A loader's rear axle rocks 8° each way in a cradle, and four feet per machine, 160 a year, link the axle's pads to the cradle's end plates. Measured from the axle's middle and the pad's top, the pad reaches 160 mm out and takes M24 bolts at 40 and 130 mm, while the end plate's face stands at 250 mm and offers height from 80 mm below to 60 mm above; an opposite foot starts just past the middle. With the wheels slipping, the plate presses down with 115 kN, which it takes from a trunnion on its far side, whose bearing is centred 326 mm out; a frame beam begins 226 mm out, its underside 140 mm above the pad's top when level, and the foot's outer side lies 470 mm from the rocking axis, which is 120 mm below the pad's top.

The load enters at the trunnion's bearing, 166 mm outside the pad, so the foot is a short cantilever: 115 kN × 0.166 m = 19.1 kN m. Set on edge, 80 mm wide and 100 mm high, it sees 143 MPa at the pad's edge, and about 159 at the outer bolt hole, which leaves 54 mm of width, if the inner bolt alone holds it down. That is half of the 325 MPa at which S355 of this thickness yields.

Its outer end is cut down to 60 mm above the pad. At 8° of rocking that corner rises to about 16 mm below the frame beam; at the full 100 mm it would strike. To win back weld length, the end also reaches down beside the pad, 10 mm clear of it, and meets the end plate over 140 mm.

Two 26 mm holes run down through the full height for the M24 bolts, whose long grip keeps their preload well.

S355 of this thickness is flame-cut. Only the seat on the axle is milled, and the holes are drilled in a jig.

CAD program (build123d, mm):

```python
"""Cradle foot. x runs out from the axle's middle, y up from the rocking axis, so the pad's top lies at y = 120; z runs across the foot's width."""

import cmath
import math
from collections import namedtuple
from build123d import *

Y = Vector(0, 1, 0)
Z = Vector(0, 0, 1)
PAD_Z, PAD_HALF = 120, 160  # axle pads
PAD_BOLT_X = (40, 130)
CRADLE_X = 250
CRADLE_FOOT_W = 80
CRADLE_FOOT_H = 100
CLEAR = {8: 9, 10: 11, 12: 13.5, 16: 17.5, 20: 22, 24: 26}


def at(point, z=Z, x=None):
    """A place whose z axis points along z."""
    return Plane(origin=point, z_dir=z, x_dir=x).location


Round = namedtuple("Round", "x y r")  # an outline passes round this centre; a negative radius makes a hollow


def outline(points):
    """The face inside corners (x, y), filleted corners (x, y, r) and Rounds."""
    centres = [complex(p[0], p[1]) for p in points]
    turn = math.copysign(1, sum((a.conjugate() * b).imag for a, b in zip(centres, centres[1:] + centres[:1])) or 1)
    radii = [turn * p.r if isinstance(p, Round) else 0 for p in points]
    ways = []
    for k in range(len(points)):
        run = centres[(k + 1) % len(points)] - centres[k]
        ways.append(cmath.rect(1, cmath.phase(run) + math.asin((radii[k] - radii[(k + 1) % len(points)]) / abs(run))))
    bends = []
    for k, (point, centre, r) in enumerate(zip(points, centres, radii)):
        come, go = ways[k - 1], ways[k]
        angle = cmath.phase(go / come)
        if r:
            angle = math.copysign((angle * math.copysign(1, r)) % math.tau, r)
        elif len(point) > 2:
            r = math.copysign(point[2], angle)
            centre += come * r * (1j - math.tan(angle / 2))
        bends.append([centre - 1j * r * come * cmath.rect(1, angle * share) for share in ((0, 0.5, 1) if r else (0,))])
    edges = []
    for bend, following in zip(bends, bends[1:] + bends[:1]):
        spots = [(p.real, p.imag) for p in (*bend, following[0])]
        if len(bend) > 1:
            edges.append(Edge.make_three_point_arc(*spots[:3]))
        edges.append(Edge.make_line(*spots[-2:]))
    face = Face(Wire(edges))
    return face if face.normal_at().Z > 0 else -face


def blank(edge, t, holes=(), windows=()):
    """Sketches a plate with its holes and windows, and extrudes it."""
    with BuildSketch() as sketch:
        add(edge if isinstance(edge, Face) else outline(edge))
        for d in sorted({hole[2] for hole in holes}):
            with Locations(*(hole[:2] for hole in holes if hole[2] == d)):
                Circle(d / 2, mode=Mode.SUBTRACT)
        if windows:
            add([outline(window) for window in windows], mode=Mode.SUBTRACT)
    extrude(sketch.sketch, amount=t, dir=Z)


def drill(places, d, depth):
    """Holes that go in against the z axis of each place."""
    with Locations(*places):
        Cylinder(d / 2, depth, align=(Align.CENTER, Align.CENTER, Align.MAX), mode=Mode.SUBTRACT)


CRADLE_FOOT = [(5, PAD_Z), (PAD_HALF + 10, PAD_Z), (PAD_HALF + 10, PAD_Z - 5), (PAD_HALF + 25, 40), (CRADLE_X, 40), (CRADLE_X, PAD_Z + 60), (CRADLE_X - 35, PAD_Z + 60), (PAD_HALF, PAD_Z + CRADLE_FOOT_H), (5, PAD_Z + CRADLE_FOOT_H)]

with BuildPart() as plate:
    blank(CRADLE_FOOT, CRADLE_FOOT_W)
    drill([at((x, PAD_Z + CRADLE_FOOT_H, CRADLE_FOOT_W / 2), Y) for x in PAD_BOLT_X], CLEAR[24], CRADLE_FOOT_H)

result = plate.part
```
